- Turning cover of an outdoor drone motor: carries the propeller, joins shaft to magnet ring, and drives cooling air outward.
- Datum: axis; Z from the motor's mounting face.
- Propeller face at Z 42.9: four M3 on a 20 mm circle, four M4 on a 24 mm circle, 45° apart.
- Shaft, pressed in from above: 15.13 mm seat; head 16 mm across, Z 41.4 to 42.6.
- Upper bearing: 19.2 mm inner ring ends at Z 32.5, inside a fixed 32 mm column of the same height.
- Steel ring: 105.2 mm bore, 108.6 mm outside, top at Z 37.5, shrunk on.
- 42 magnets, 6 mm wide, radius 50.5 to 52.5, top at Z 32.5; they need spacing.
- Fixed coils reach Z 34.7, radius 41 to 49; their core, 100 mm across, reaches Z 32.7.
- 298 N upward, 14.9 N m, 4,320 rpm; rain; -20 to 130 °C.
- 1,200 a year.

A press fit this tight, in rain, rules out 7075-T6, which can stress-crack; 6061-T6 does not. The piece is turned from bar, with spigot and shaft bore in one chucking so that the magnets run true.

The 15.1 mm bore grips the shaft by 0.03 mm, and a ledge under its head takes the thrust. The head sits 0.3 mm deep, so the propeller bears only on the raised 32 mm boss. Threads are 6 mm long and blind, which keeps the top closed. The M3 holes still have 4.5 mm of thread below the head.

The spigot is 105.28 mm, 0.08 tight in the steel ring. Its lower edge has 42 slots, 6.2 mm wide and 1.5 deep, that space the magnets and take their torque.

Milled pockets leave twelve vanes, 2.5 mm wide, 1 mm above the coils. A lip with a 33.2 mm bore overlaps the bearing column by 1.5 mm against drips.

CAD program (build123d, mm):

```python
"""Rotor top."""

from math import cos, radians, sin, tan
from build123d import *

MOTOR_D = 108.6
MOTOR_H, CAP_PROUD = 45.9, 3
MOTOR_R, TOP_Z = MOTOR_D / 2, MOTOR_H - CAP_PROUD
EDGE = 0.3  # edge breaks and lead-ins
RAMP_L, RAMP_H = 0.5, 0.1  # the shallow lead-in of a press fit
TAP_DRILL = {3: 2.5, 4: 3.3}
DRILL_POINT = 118
TAP_RUNOUT = 1.3  # drilled beyond a blind thread
BEARING_W = 7
UPPER_BEARING_Z = 25.5
COLUMN_TOP = UPPER_BEARING_Z + BEARING_W
STATOR_D = 100
STACK_Z = 14.5
POLES = 42
MAGNET_W = 6
MAGNET_L = 18
FLUX_BORE = 105.2
FLUX_TOP = 37.5
MAGNET_TOP = STACK_Z + MAGNET_L
VANES, VANE_W = 12, 2.5
VANE_Z, VANE_ROOT_R, VANE_FILLET = 35.7, 18.5, 2.5
FLOORS = ((50, 39), (41, 39.9))  # outer radius and height of the two floors between the vanes
PROP_HOLES = {3: (20, 0), 4: (24, 45)}  # propeller: 4 x M3 on a 20 mm circle, 4 x M4 on a 24 mm circle
PROP_SCREWS, PROP_THREAD_L = 4, 6
PROP_BOSS_D, PROP_BOSS_H, CROWN_D, CROWN_DROP = 32, 0.5, 54, 2.6  # a closed, shallow cone
SPIGOT_Z, SPIGOT_BORE, LOCATOR_PLAY = 31, 101.4, 0.2  # with bond lines for the magnets
SPIGOT_PRESS = 0.08  # still 0.03 tight at -20 C; at 130 C the ring bears 320 MPa
LIP_D, LIP_BORE, HUB_Z, HUB_NOSE_D = 36, 33.2, 33.5, 19  # a drip lip overlaps the bearing column
HUB_BORE = 15.1  # the shaft's journal passes it freely
HEAD_D, HEAD_H, HEAD_PLAY = 16, 1.2, 0.1
HEAD_SINK = 0.3  # the head lies under the propeller's face, so that the propeller bears on the boss alone
SHAFT_TOP = TOP_Z - HEAD_SINK
LEDGE_Z = SHAFT_TOP - HEAD_H  # the head's seat in the hub; its corner is R0.1 at most
OUTWARD = (Align.MIN, Align.CENTER)


def polar(r, angle):
    return r * cos(radians(angle)), r * sin(radians(angle))


def half_section(corners):
    """The face that a turned piece is revolved from: corners are (radius, z) or (radius, z, chamfer)."""
    with BuildSketch(Plane.XZ) as section:
        with BuildLine():
            Polyline([c[:2] for c in corners], close=True)
        make_face()
        for r, z, size in (c for c in corners if len(c) == 3):
            chamfer(section.vertices().sort_by_distance((r, z))[0], size)
    return section.sketch


def tapped_hole(thread, length):
    """A blind thread from Z = 0 downward, with its drilled run-out."""
    core, drilled = TAP_DRILL[thread] / 2, length + TAP_RUNOUT
    with BuildPart() as hole:
        revolve(half_section([(0, EDGE), (thread / 2, EDGE), (thread / 2, -length), (core, -length), (core, -drilled),
                              (0, -drilled - core / tan(radians(DRILL_POINT / 2)))]), Axis.Z)
    return hole.part


def sector(inner, outer, count, wall):
    """One of count fields between radial walls, centred on +X."""
    with BuildSketch() as field:
        Polygon((0, 0), polar(2 * outer, -180 / count), polar(2 * outer, 180 / count), align=None)
        Circle(outer, mode=Mode.INTERSECT)
        Circle(inner, mode=Mode.SUBTRACT)
        for side in (-1, 1):
            Rectangle(2 * outer, wall, rotation=side * 180 / count, align=OUTWARD, mode=Mode.SUBTRACT)
    return field.sketch


def vane_pocket(outer):
    with BuildSketch() as pocket:
        add(sector(VANE_ROOT_R, outer, VANES, VANE_W))
        fillet(pocket.vertices(), VANE_FILLET)
    return pocket.sketch


crown_z, spigot_r = TOP_Z - PROP_BOSS_H, (FLUX_BORE + SPIGOT_PRESS) / 2
bore, head, ledge = HUB_BORE / 2, (HEAD_D + HEAD_PLAY) / 2, LEDGE_Z
with BuildPart() as top:
    revolve(half_section([
        (head + RAMP_H, TOP_Z), (PROP_BOSS_D / 2, TOP_Z), (PROP_BOSS_D / 2 + PROP_BOSS_H, crown_z),
        (CROWN_D / 2, crown_z), (MOTOR_R, crown_z - CROWN_DROP, 2 * EDGE), (MOTOR_R, FLUX_TOP, EDGE), (spigot_r, FLUX_TOP),
        (spigot_r, SPIGOT_Z, EDGE), (SPIGOT_BORE / 2, SPIGOT_Z), (SPIGOT_BORE / 2, VANE_Z), (LIP_D / 2, VANE_Z),
        (LIP_D / 2, SPIGOT_Z), (LIP_BORE / 2, SPIGOT_Z), (LIP_BORE / 2, HUB_Z), (HUB_NOSE_D / 2, HUB_Z),
        (HUB_NOSE_D / 2, COLUMN_TOP), (bore, COLUMN_TOP, EDGE), (bore, ledge - RAMP_L), (bore + RAMP_H, ledge),
        (head, ledge), (head, TOP_Z - RAMP_L)]), Axis.Z)
    # Pockets that leave the fan's vanes
    for outer, floor in FLOORS:
        with BuildSketch(Plane.XY.offset(VANE_Z)):
            with PolarLocations(0, VANES, 180 / VANES):
                add(vane_pocket(outer))
        extrude(amount=floor - VANE_Z, mode=Mode.SUBTRACT)
    # Slots in the spigot space the magnets and take their torque
    with BuildSketch(Plane.XY.offset(SPIGOT_Z)):
        with PolarLocations(STATOR_D / 2, POLES):
            Rectangle(MOTOR_R - STATOR_D / 2, MAGNET_W + LOCATOR_PLAY, align=OUTWARD)
    extrude(amount=MAGNET_TOP - SPIGOT_Z, mode=Mode.SUBTRACT)
    # Propeller threads; the M3 holes pass close by the shaft's head, and have 1.5 diameters of thread below it
    for thread, (circle, start) in PROP_HOLES.items():
        with Locations((0, 0, TOP_Z)), PolarLocations(circle / 2, PROP_SCREWS, start):
            add(tapped_hole(thread, PROP_THREAD_L), mode=Mode.SUBTRACT)

result = top.part
```
